This is the top of a welded pedestal, on which a robot arm is bolted. Datum: the centre of the upper face.

- Below it a square column, 225 mm outside and 209 inside, and four braces that reach 170 mm from the centre are welded on.
- The robot's base stands on feet that cover a 358 mm square. Four M16 screws come down on a 300 mm square, outside the column; their ends can be reached from below.
- Two pins locate the base: a Ø10 dowel at (166, −30) and a pin with a Ø8 shank at (−166, 30).
- Cables come in over the plate and bend down into the column. They hang up to 80 mm from the centre, but reach about 87 mm at the upper face, and they move as the robot turns. Some carry the motors' power.
- An emergency stop tilts the base with 2.6 kN m.
- The base must sit flat. It has an earth wire of its own, and the pedestal is earthed through this joint.

We need 300 a year.

Nuts would fit under the plate's corners, but each would have to be held from below. So the plate itself holds the screws, which are then driven from above alone. It is laser-cut S235, 20 mm thick when finished, which gives M16 threads 1.25 diameters of length. With the tilt across the corners, one screw carries 2.6×10⁶ / 424 = 6.1 kN.

Welding pulls a plate out of flat. So it is cut with 2 mm to spare, and faced, tapped and reamed on the welded pedestal. The top stays unpainted for the earth path.

The plate is 360 mm square, just over the feet. A Ø180 hole passes the hanging cables with 10 mm to spare and still lies inside the column. At the upper face, where they bend, a plain rim would leave only about 3 mm, and its sharp edge could cut them as they move. So both rims of this hole have a 3 mm radius, the lower one milled before welding and the upper one after facing. At the face this leaves about 6 mm, but just below it, where the round comes nearest to the bending cables, only about 3 mm. A cable that still touches slides over a round edge. The Ø10 pin hole has 9 mm of metal to the edge. The outer rims are broken by 0.4 mm.

CAD program (CadQuery, mm):

```python
"""Table. The origin is the centre of the lower face, 20 mm under the brief's datum; Z points up."""

import cadquery as cq


def corners(u, v):
    return [(u, v), (-u, v), (-u, -v), (u, -v)]


EDGE = 0.4  # the stand's cut edges are broken before it is painted
TABLE = 360
TABLE_T = 20
TABLE_VENT = 180
VENT_ROUND = 3  # on both rims of the vent, where the cables move; the upper one is milled after facing
BASE_BOLTS = corners(150, 150)
DOWEL = 10
DOWELS = [(30, 166), (-30, -166)]
DIAMOND_SHANK = 8
TABLE_DOWELS = [(y, -x) for x, y in DOWELS]
TABLE_THREADS = 16  # Tapped holes stand at their major diameter

table = (
    cq.Workplane("XY")
    .box(TABLE, TABLE, TABLE_T, centered=(True, True, False))
    .edges("|Z")
    .fillet(8)
    .faces("<Z or >Z")
    .edges()
    .chamfer(EDGE)
)

table = (
    table.faces(">Z")
    .workplane(origin=(0, 0, TABLE_T))
    .hole(TABLE_VENT)
    .edges(cq.selectors.RadiusNthSelector(-1))
    .fillet(VENT_ROUND)
)

result = (
    table.faces(">Z")
    .workplane(origin=(0, 0, TABLE_T))
    .pushPoints(BASE_BOLTS)
    .hole(TABLE_THREADS)
    .faces(">Z")
    .workplane(origin=(0, 0, TABLE_T))
    .pushPoints(TABLE_DOWELS[:1])
    .hole(DOWEL)
    .faces(">Z")
    .workplane(origin=(0, 0, TABLE_T))
    .pushPoints(TABLE_DOWELS[1:])
    .hole(DIAMOND_SHANK)
)
```
